- A left-handed propeller for an underwater vehicle that pushes both ways: 11 N at 3,150 rpm, up to 14 N at 3,600 rpm.
- Datum: the plane where it seats on the motor's rotor, on the axis; positive towards the motor.
- Rotor: 22.4 mm across up to 27 mm, to be covered against sand. Three M2 threads on an 8 mm radius, every 120°. Midway between them, three 4 mm rinsing holes on a 6.3 mm radius, to be left open. The shaft's end and its clip, 6 mm across, stand out to -2 mm.
- Fixed motor base: 25 mm across, begins at 28.5 mm.
- Duct: 58.2 mm bore round the blades.
- Water has to pass through the hub to rinse the motor.
- Peak torque 0.25 N m. Salt water with grit.
- 12,000 a year.

Equal push both ways rules out a normal foil, so each blade has the same curve on both faces. Three blades reach 56 mm across and leave 1.1 mm to the duct. Their pitch is about 85 to 100 mm; at 16 mm radius the blade rises as much as it is wide, which gives 2π x 16 = 100 mm.

Moulded PBT-GF30 makes blades and hub in one piece and stays stiff in water. The blades thin from about 2.8 mm at the hub to 1.6 mm at the tip, measured along the axis, with 1 mm edges that fill well and bear grit.

The hub is a 25.5 mm cup with a 1.2 mm wall at its mouth. It covers the rotor and stops 0.8 mm short of the fixed base. The other end narrows to a blunt point for the flow.

Three M2 screws sit in deep wells and share the peak torque at 250/(3 x 8) = 10 N each. A 2.4 mm window inside each well lets the rinsing water through.

The part in build123d (millimetres):

```python
"""Left propeller. z points towards the motor, and the seat on the rotor is at z = -42.5."""

from functools import cache
from math import radians, tan
from build123d import *

DRAFT = tan(radians(0.6))
DUCT_LENGTH = 46
MOTOR_PCD_R = 8
ROTOR_END = -42.5
FLUSH_WINDOW = 2.4
WELL_R, WELL_BOSS_R, WELL_HOLE_R, WELL_TAPER = 2.15, 3.4, 1.15, tan(radians(3))
HUB_MOUTH, HUB_SEAT, HUB_TIP, HUB_R = -14.8, -45, -54.6, 12.75
HUB = [(0, HUB_TIP), (0.9, HUB_TIP), (12.45, -41.5, 14), (HUB_R, HUB_MOUTH), (0, HUB_MOUTH)]
HUB_ROOM = [(0, -52.9), (11.27, -42.1, 12.3), (11.55, HUB_MOUTH), (0, HUB_MOUTH)]
HUB_SHADOW = [(-5.5, -38.5), (5.5, -23.9), (5.85, HUB_MOUTH), (-6.6, HUB_MOUTH)]  # behind a blade the hub tapers the other way
BLADE_Z, BLADE_TIP_R, BLADE_LAND = -31, 28, 1
BLADE_ROWS = ((10, 10, 15, 3.2), (16, 9.5, 9.5, 2.4), (22, 10.5, 7, 1.9), (29, 14, 6.5, 1.5))  # radius, width, rise, thickness along z


def half_section(points):
    """The sketch that a round piece is revolved from."""
    with BuildSketch(Plane.XZ) as section:
        with BuildLine():
            for a, b in zip(points, [*points[1:], points[0]]):
                if len(b) == 3:
                    RadiusArc(a[:2], b[:2], -b[2])
                elif a[:2] != b:
                    Line(a[:2], b)
        make_face()
    return section.sketch


def drafted_pin(x, y, start, end, r, taper=DRAFT):
    """A boss or core pin along z that has radius r at its start and grows toward its end."""
    return Solid.make_cone(r, r + abs(end - start) * taper, abs(end - start), Plane((x, y, start), x_dir=(0.6, -0.8, 0), z_dir=(0, 0, end - start)))


def screw_well(foot, seat, top):
    """The counterbore and hole of a screw in the hub."""
    return [drafted_pin(0, 0, seat, top, WELL_R, WELL_TAPER), drafted_pin(0, 0, foot, seat, WELL_HOLE_R)]


def well_boss(foot, seat, top):
    """The boss round that well, with a window toward the thruster's axis."""
    with BuildPart() as boss:
        add(drafted_pin(0, 0, foot, top, WELL_BOSS_R))
        with BuildSketch(Plane((-WELL_BOSS_R, 0, foot), x_dir=(1, 0, 0), z_dir=(0, 0, top - foot))):
            Rectangle(2 * WELL_BOSS_R, FLUSH_WINDOW)
        extrude(amount=abs(top - foot), taper=0.6, mode=Mode.SUBTRACT)
        add(drafted_pin(0, 0, foot, top, WELL_R - abs(seat - foot) * WELL_TAPER, WELL_TAPER))
    return boss.part


def hub_room():
    with BuildPart() as room:
        revolve(half_section(HUB_ROOM), Axis.Z)
        with PolarLocations(MOTOR_PCD_R, 3):
            add(well_boss(ROTOR_END, HUB_SEAT, HUB_TIP), mode=Mode.SUBTRACT)
    return room.part


@cache
def make_right_propeller():
    with BuildPart() as blade:
        for radius, width, rise, thick in BLADE_ROWS:
            with BuildSketch(Plane((radius, 0, BLADE_Z), x_dir=(0, 1, 0), z_dir=(1, 0, 0))):
                with BuildLine():
                    for side in (1, -1):
                        land = side * BLADE_LAND / 2
                        Bezier((-width / 2, land - rise / 2), (0, side * thick - land), (width / 2, land + rise / 2))
                        Line((side * width / 2, (side * rise - BLADE_LAND) / 2), (side * width / 2, (side * rise + BLADE_LAND) / 2))
                make_face()
        loft()
        Cylinder(BLADE_TIP_R, 2 * DUCT_LENGTH, rotation=(0, 0, 180), mode=Mode.INTERSECT)
    with BuildPart() as shadow:
        with BuildSketch(Plane.YZ):
            Polygon(*HUB_SHADOW, align=None)
        extrude(amount=BLADE_TIP_R)
        add(drafted_pin(0, 0, HUB_MOUTH, ROTOR_END, HUB_R + 0.1), mode=Mode.INTERSECT)
    with BuildPart() as propeller:
        revolve(half_section(HUB), Axis.Z)
        with PolarLocations(0, 3):
            add(shadow.part)
            add(blade.part)
        add(hub_room(), mode=Mode.SUBTRACT)
        with PolarLocations(MOTOR_PCD_R, 3):
            add(screw_well(ROTOR_END, HUB_SEAT, HUB_TIP), mode=Mode.SUBTRACT)
    return propeller.part


result = mirror(make_right_propeller(), about=Plane.XZ)
```
